Two of these plates carry each rocking bogie under its track beam. The pivot's axis is the datum. The beam is a 60 by 60 by 4 mm steel box whose underside lies 41 mm above it. The pivot turns in a steel boss 42 mm in diameter, which passes through both plates and is welded to them. The plates stand lengthwise, 20 mm either side of the beam's middle to their inner faces.

Loads per bogie: 6 kN upward in a jolt, and 1.4 kN sideways at the ground, 129 mm below the pivot, when the vehicle turns on the spot.

Room: a bracket crosses under the beam 66 mm ahead of the pivot, and the track's lugs pass 71 mm below it. It is wet and gritty down there. Yearly need: 160.

The sideways force is the harsher one. At the beam's underside it makes 1.4 kN × 170 mm = 238 Nm, which the pair takes as a couple across 46 mm: 5.2 kN a plate. With half of the jolt that is 8.2 kN.

I use S355, 6 mm thick, laser-cut, as it welds to beam and boss. Beside the hole 46 mm of width is left, so the stress is 8,200 / (46 × 6) = 30 MPa. The plates also bend sideways between boss and beam: 700 N × 20 mm / 630 mm³ adds 22 MPa.

The plate is 124 mm long at the beam, to spread the load along the thin box, and stops 4 mm short of the bracket. It tapers to 56 mm at the bottom, where corners of 26 mm follow the boss and leave 16 mm of metal under it. The hole is 42.3 mm, which lets the boss slide through both plates before welding.

The part in CadQuery (millimetres):

```python
"""Hanger."""

import cadquery as cq

WELD_GAP = 0.3
CARCASS = 12
TREAD_H = 20
WHEEL_R = 75
GROUND_RUN = CARCASS + TREAD_H
BOGIE_RISE = 22
WHEEL_Z = GROUND_RUN + WHEEL_R
PIVOT_Z = WHEEL_Z + BOGIE_RISE
HANGER_T = 6
BOSS_D = 42
BEAM = 60
BEAM_Z = 200


def make_hanger():
    top = BEAM_Z - BEAM / 2 - PIVOT_Z
    return (
        cq.Workplane("XY")
        .polyline([(62, top), (28, -37), (-28, -37), (-62, top)])
        .close()
        .extrude(HANGER_T)
        .edges("|Z")
        .edges("<Y")
        .fillet(26)
        .faces(">Z")
        .workplane(origin=(0, 0, 0))
        .hole(BOSS_D + WELD_GAP)
    )


result = make_hanger()
```
